All sensor leads of a linear module end in one round panel socket, which needs a holder on the side of the base. The base has a T-groove there with sliding M3 square nuts; its centre line lies 23 mm above the machine bed. The socket has an M8 thread, a panel nut 10 mm across flats, and a body behind the panel that is 11 mm across and 16 mm long. It must face along the groove, toward the motor, within 10 mm of the base's end. A passing flag stays 58 mm or more from that end. Nothing may stand out more than 25 mm from the base's side. The only load is a hand pushing and pulling the plug. Yearly need: 1,000.

A panel at right angles to the groove calls for an L. I laser cut it from 2 mm 304 sheet and bend it once; stainless needs no finish, and 2 mm is stiff enough for a hand on the plug.

The long leg lies against the base, 33 mm long and 16 mm wide. Its two 3.4 mm holes are 17 mm apart, so the plug can't twist the bracket in the groove.

The socket's hole is 8.2 mm, with its centre 12 mm out from the base. The 11 mm body then clears the long leg by 4.5 mm, which leaves room for the low screw head beneath it. The tab is rounded with an 8 mm radius about that hole, so it ends 20 mm out and still supports the whole panel nut. The socket's centre lies 4 mm below the groove's line, so the bracket's lower edge is 11 mm above the bed.

The model, in OpenSCAD:

```openscad
/*
Socket bracket.

x runs along the groove toward the motor, from the panel's front face; y runs out from the base's side, which is the module's rear side;
z runs up from the socket's centre, 19 mm above the bed. GROOVE_Z and SOCKET_Z are heights above the bed.
*/

$fn = 96;

CLEAR_3 = 3.4;  // ISO 273 medium clearance hole
GROOVE_Z = 23;
SHEET_T = 2;
SHEET_R = 2;
SHEET_CORNER = 2;
BRACKET_L = 33;
BRACKET_W = 16;
BRACKET_HOLES = [-27, -10];
SOCKET_Y = 12;
SOCKET_Z = 19;
SOCKET_HOLE = 8.2;
eps = 0.01;

function arc(centre, r, from, to, steps = 24) =
    [for (i = [0 : steps])
        let (a = from + (to - from) * i / steps)
        centre + r * [cos(a), sin(a)]];

// A hole down from z = 0.
module hole(d, depth) {
    translate([0, 0, -depth - eps])
        cylinder(d = d, h = depth + 2 * eps);
}

// A place across the travel whose z points along +x.
module facing(x, y = 0, z = 0) {
    translate([x, y, z]) rotate([0, 90, 0]) children();
}

// Places on the rear side whose z points along +y.
module rear(y, z, places) {
    for (x = places)
        translate([x, y, z]) rotate([-90, 0, 0]) children();
}

// The bent sheet, seen along z.
module section() {
    bend = [-SHEET_R - SHEET_T, SHEET_R + SHEET_T];
    polygon(concat(
        [[-BRACKET_L, 0]],
        arc(bend, SHEET_R + SHEET_T, -90, 0),
        [[0, SOCKET_Y], [-SHEET_T, SOCKET_Y]],
        arc(bend, SHEET_R, 0, -90),
        [[-BRACKET_L, SHEET_T]]
    ));
}

// The sheet's width and its rounded end, seen along y.
module blank() {
    hull() {
        for (side = [-1, 1])
            translate([-BRACKET_L + SHEET_CORNER, side * (BRACKET_W / 2 - SHEET_CORNER)])
                circle(r = SHEET_CORNER);
        translate([-SHEET_T, -BRACKET_W / 2])
            square([SHEET_T + 1, BRACKET_W]);
    }
}

module bracket() {
    difference() {
        union() {
            intersection() {
                linear_extrude(height = BRACKET_W + 2, center = true)
                    section();
                translate([0, -1, 0])
                    rotate([-90, 0, 0])
                        linear_extrude(height = SOCKET_Y + 2)
                            blank();
            }
            facing(-SHEET_T, SOCKET_Y)
                cylinder(d = BRACKET_W, h = SHEET_T);
        }
        facing(0, SOCKET_Y)
            hole(SOCKET_HOLE, SHEET_T);
        rear(SHEET_T, GROOVE_Z - SOCKET_Z, BRACKET_HOLES)
            hole(CLEAR_3, SHEET_T);
    }
}

bracket();
```
